- Middle length of a drive shaft that runs through a robot's hollow arm, from a motor behind the elbow to the wrist gears.
- Two in each robot, 3,000 a year.
- Each end receives a splined steel end piece, which can be turned to suit the tube. Their shoulders are 803 mm apart.
- The finished shaft is supported at two places 898 mm apart.
- Torque: 22 N m peak, reversing.
- Speed: up to 4,740 rpm. Whirling must stay well above that.
- Another motor's flat side lies 20 mm from the shaft's axis along part of the length.
- Dry, enclosed, 5 to 45 °C outside.

Whirling decides this part, not torque. A solid 35 mm bar over 898 mm would whirl at about 5,300 rpm, barely above running speed. A tube of the same outside with a thin wall keeps 30% of the stiffness on 16% of the mass. At 35 × 1.5 mm it reaches about 7,000 rpm, half as much again as it needs. At 35 mm it also clears the neighbouring motor by 2.5 mm.

Precision tube in S235 comes straight and welds easily, so I only face it to 803 mm and bore each end to 32.3 mm for 16 mm. The end pieces centre in these sockets before they are welded. The wall there is 1.35 mm, and 22 N m gives 22,000 × 17.5 / 40,500 = 9.5 MPa of shear.

Welding can pull the shaft out of line, so it needs straightening and balancing afterwards.

The part in CadQuery (millimetres):

```python
"""Shaft tube."""

import cadquery as cq

EDGE = 0.5  # chamfer of a turned edge
SHAFT_LENGTH, SHAFT_TUBE, STUB_LENGTH = 1051, (35, 1.5), 124  # between its ball bearing and its pilot it whirls at 7,000 rpm; the motors reach 4,740
TUBE_LENGTH, TUBE_BORE, TUBE_SOCKET = SHAFT_LENGTH - 2 * STUB_LENGTH, SHAFT_TUBE[0] - 2 * SHAFT_TUBE[1], (32.3, 16)


def make_shaft_tube():
    return (
        cq.Workplane("XY")
        .circle(SHAFT_TUBE[0] / 2)
        .circle(TUBE_BORE / 2)
        .extrude(TUBE_LENGTH)
        .faces("<Z").workplane(origin=(0, 0, 0)).hole(*TUBE_SOCKET)
        .faces(">Z").workplane(origin=(0, 0, TUBE_LENGTH)).hole(*TUBE_SOCKET)
        .faces("<Z or >Z").edges().chamfer(EDGE)
    )


result = make_shaft_tube()
```
